The stator core of a servo motor is a 76 mm long stack of identical sheets, about 1.7 million a year for 8,000 motors. Round the shaft axis it must carry twelve coils of 60 turns of 0.8 mm wire, one to a tooth, and surround an eight-pole magnet rotor of 55 mm diameter that turns at 3000 rpm and puts about 0.9 T into the gap. Outside, it is held by shrinkage in an aluminium bore of 100 ± 0.017 mm, which loses 0.093 mm of the fit when hot, and a keyway at the bottom, 6.2 mm wide and reaching radius 51.1 mm, fixes its angle.

Eight poles at 3000 rpm reverse the field at 200 Hz, so eddy currents matter. I take 0.35 mm electrical steel. At this quantity a progressive die is the only sensible tool.

The bore is 56 mm, which leaves a 0.5 mm gap to the rotor. Each tooth gathers flux over 14.7 mm of the bore. At 8 mm wide it carries 0.9 × 14.7/8 = 1.65 T, close to saturation but not past it. The ring behind the slots is only 5.1 to 5.6 mm, since each tooth's flux splits there.

Parallel teeth give slots that widen from 8 to 15.6 mm, with room for two coil sides and a winding needle. The needle enters by a 2.5 mm mouth.

The outside is held to 100.12 to 100.22 mm, so at least 0.01 mm of grip is left when hot. A 6 mm tab reaching radius 50.9 mm sets the angle; the shrink fit takes the torque.

CAD program (FreeCAD, mm):

```python
"""Stator lamination."""

from math import cos, radians, sin, tan

import FreeCAD as App
import Part
from FreeCAD import Vector

SHEET_T = 0.35
STATOR_D, STATOR_SHRINK, STATOR_BORE = 100, 0.16, 56
TAB_R = 50.9
TAB_W = 6
TAB_ANGLE = 270
TEETH, TOOTH_W, SLOT_MOUTH, SLOT_LIP, SLOT_FROM, SLOT_TO, SLOT_CORNER = 12, 8, 2.5, 29.2, 30.5, 44.5, 1
SLOT_STEP = 360 / TEETH


def lean(depth, draft):
    return depth * tan(radians(draft))


def rounded(corners):
    """An outline through (x, y, corner radius) points."""
    points = [Vector(x, y, 0) for x, y, r in corners]
    arcs, starts, ends = [], [], []
    for i, (x, y, r) in enumerate(corners):
        p = points[i]
        if not r:
            arcs.append(None)
            starts.append(p)
            ends.append(p)
            continue
        u = (points[i - 1] - p).normalize()
        v = (points[(i + 1) % len(points)] - p).normalize()
        half = u.getAngle(v) / 2
        start, end = p + u * (r / tan(half)), p + v * (r / tan(half))
        middle = p + (u + v).normalize() * (r / sin(half) - r)
        arcs.append(Part.Arc(start, middle, end).toShape())
        starts.append(start)
        ends.append(end)
    edges = []
    for i, arc in enumerate(arcs):
        edges.append(Part.LineSegment(ends[i - 1], starts[i]).toShape())
        if arc:
            edges.append(arc)
    return Part.Face(Part.Wire(edges))


def both_sides(right):
    return right + [(-x, y, r) for x, y, r in reversed(right)]


def keyed_circle(d, reach, width, angle=0, corner=0.4):
    """A circle with a key that reaches out to a radius."""
    disc = Part.makeCylinder(d / 2, SHEET_T)
    key = rounded([(0, -width / 2, corner), (reach, -width / 2, corner),
                   (reach, width / 2, corner), (0, width / 2, corner)]).extrude(Vector(0, 0, SHEET_T))
    return disc.fuse(key).removeSplitter().rotated(Vector(0, 0, 0), Vector(0, 0, 1), angle)


def slot_half_width(r):
    """Between two parallel-sided teeth, at r along the slot's middle."""
    return lean(r, SLOT_STEP / 2) - TOOTH_W / 2 / cos(radians(SLOT_STEP / 2))


def slot_corners():
    """The winding slot that lies along +y."""
    return both_sides([(SLOT_MOUTH / 2, STATOR_BORE / 2 - 1, 0), (SLOT_MOUTH / 2, SLOT_LIP, 0.3),
                       (slot_half_width(SLOT_FROM), SLOT_FROM, 0.5), (slot_half_width(SLOT_TO), SLOT_TO, SLOT_CORNER)])


def lamination_rim():
    """The tab sets the stack's angle in the keyway of the aluminium bore; the shrink fit takes the torque."""
    return keyed_circle(STATOR_D + STATOR_SHRINK, TAB_R, TAB_W, TAB_ANGLE)


rim, slot = lamination_rim(), rounded(slot_corners()).extrude(Vector(0, 0, SHEET_T))
lamination = rim.cut(Part.makeCylinder(STATOR_BORE / 2, SHEET_T))
lamination = lamination.cut([slot.rotated(Vector(0, 0, 0), Vector(0, 0, 1), i * SLOT_STEP) for i in range(TEETH)])

result = lamination
Part.show(result)
```
